In a circuit breaker's plug-in jaw, a row of eight copper fingers is pressed onto a flat copper bar. This spring does the pressing. Two alike, nested, serve each row.

- Each finger needs 45 N from the pair, at its middle, and must be free to settle by itself.
- Fingers: 6 mm thick, 6.1 mm apart, 61 mm long, with a flat 16 mm long in the middle of the back.
- The row lies in an insulating pocket 49.5 mm wide and 61.5 mm deep. Between the fingers' backs and the pocket's roof there are 6.5 mm at the closed rear end. The roof rises by 0.5° toward the mouth.
- The springs go in from the mouth, after the fingers.
- The bars carry 1250 A and run hot; nobody services the jaw's inside.
- There are twelve rows in a breaker's cradle, so 480,000 springs are needed a year.

With only 6.5 mm above the fingers there is little height for coil springs, so a bowed leaf spans the pocket. Its flat middle, about 7 mm long, sits on the fingers' backs, and its two ends bear on the roof. The front end stands 0.5 mm higher, to follow the roof's slope.

Seven slits, 1.4 mm wide, divide the leaf into eight tongues, one for each finger. They stop 8 mm short of the rear end, and that spine keeps the comb in one piece: one part to insert instead of eight.

An inner tongue is 4.7 by 0.8 mm. As half of a pair it gives 22.5 N, so 11.25 N at each end acts 26 mm from the bend: 292 N·mm on 0.50 mm³, or 580 MPa. One leaf doing all the work would see about 1,170 MPa, too near the limit of hard-rolled strip.

Stamped 301 stainless has the strength as rolled, and needs no plating in the warm jaw.

Fitted, the pair just fills the 6.5 mm. Stamped to that height, a leaf would not press on the fingers at all. With 11.25 N at each end, 26 mm arms and 8 mm between the bends, a tongue gives 11.25 × 26² × (2 × 26 + 3 × 8) / (6 × 190,000 × 0.20) = 2.5 mm, so the leaf is stamped with both ends 2.5 mm higher, and the model shows it free. An arm that rises 7.4 mm instead of 4.9 mm is also 0.6 mm shorter in plan, so each end is drawn that much further in. Otherwise the leaf would spread to 61.4 mm when pressed down, in a pocket 61.5 mm deep.

Free, the pair is too tall for the mouth. It is pushed in through a flat sleeve, 6.5 mm high inside and held against the mouth, which keeps it pressed down on the way.

The model, in FreeCAD:

```python
"""Cluster spring, drawn free, as stamped. The pocket's mouth lies toward -Y, and the leaf's underside at z = 0."""

import math
import FreeCAD as App
import Part
from FreeCAD import Vector


def polar(centre, radius, angle):
    return centre[0] + radius * math.cos(math.radians(angle)), centre[1] + radius * math.sin(math.radians(angle))


def bearing(a, b):
    return math.degrees(math.atan2(b[1] - a[1], b[0] - a[0]))


DRAFT = 0.5
BAR_T = 15
POCKET_W = 49.5
POCKET_H = 50
CLUSTER_N = 8
CLUSTER_PITCH = 6.1
CLUSTER_L = 61
CLUSTER_H = 11
CLUSTER_LEAF_T, CLUSTER_LEAVES = 0.8, (0, 0.82)
CLUSTER_PRESS, CLUSTER_SPREAD = 2.5, 0.6  # as the leaf is fitted, each end is pressed down and moves outward by so much


def outline(x, *corners):
    """A closed outline in the plane at x, through corners (y, z, radius)."""
    points = [Vector(x, y, z) for y, z, _ in corners]
    ends = []
    for k, here in enumerate(points):
        radius = corners[k][2]
        if not radius:
            ends.append((here, None, here))
            continue
        a = (points[k - 1] - here).normalize()
        b = (points[(k + 1) % len(points)] - here).normalize()
        half = a.getAngle(b) / 2
        run = radius / math.tan(half)
        middle = here + (a + b).normalize() * (radius * (1 / math.sin(half) - 1))
        ends.append((here + a * run, middle, here + b * run))
    edges = []
    for (start, middle, end), (following, _, _) in zip(ends, ends[1:] + ends[:1]):
        if middle is not None:
            edges.append(Part.Arc(start, middle, end).toShape())
        edges.append(Part.LineSegment(end, following).toShape())
    return Part.Face(Part.Wire(edges))


def bent(x, thickness, radius, *path):
    """The section of a sheet bent along a centre line, with that inside radius."""
    left, right = [], []
    for k, point in enumerate(path):
        into = bearing(path[max(k - 1, 0)], path[max(k, 1)])
        turn = (bearing(point, path[k + 1]) - into + 180) % 360 - 180 if 0 < k < len(path) - 1 else 0
        reach = thickness / 2 / math.cos(math.radians(turn / 2))
        for side, edge in ((1, left), (-1, right)):
            edge.append((*polar(point, side * reach, into + turn / 2 + 90), turn and radius + thickness * (turn * side < 0)))
    return outline(x, *right, *reversed(left))


rise, half = (POCKET_H - BAR_T) / 2 - CLUSTER_H - CLUSTER_LEAVES[-1] - CLUSTER_LEAF_T / 2, CLUSTER_L / 2 - 0.5
lean = 2 * half * math.tan(math.radians(DRAFT))

tip, free = half - CLUSTER_SPREAD, rise + CLUSTER_PRESS

section = bent(0.25 - POCKET_W / 2, CLUSTER_LEAF_T, 4, (-tip, free + lean), (-4, CLUSTER_LEAF_T / 2), (4, CLUSTER_LEAF_T / 2), (tip, free))
leaf = section.extrude(Vector(POCKET_W - 0.5, 0, 0))

slots = [
    Part.makeBox(1.4, CLUSTER_L, 12, Vector((k - CLUSTER_N / 2) * CLUSTER_PITCH - 0.7, -9 - CLUSTER_L / 2, -1))
    for k in range(1, CLUSTER_N)
]
leaf = leaf.cut(Part.makeCompound(slots))

result = leaf
Part.show(result)
```
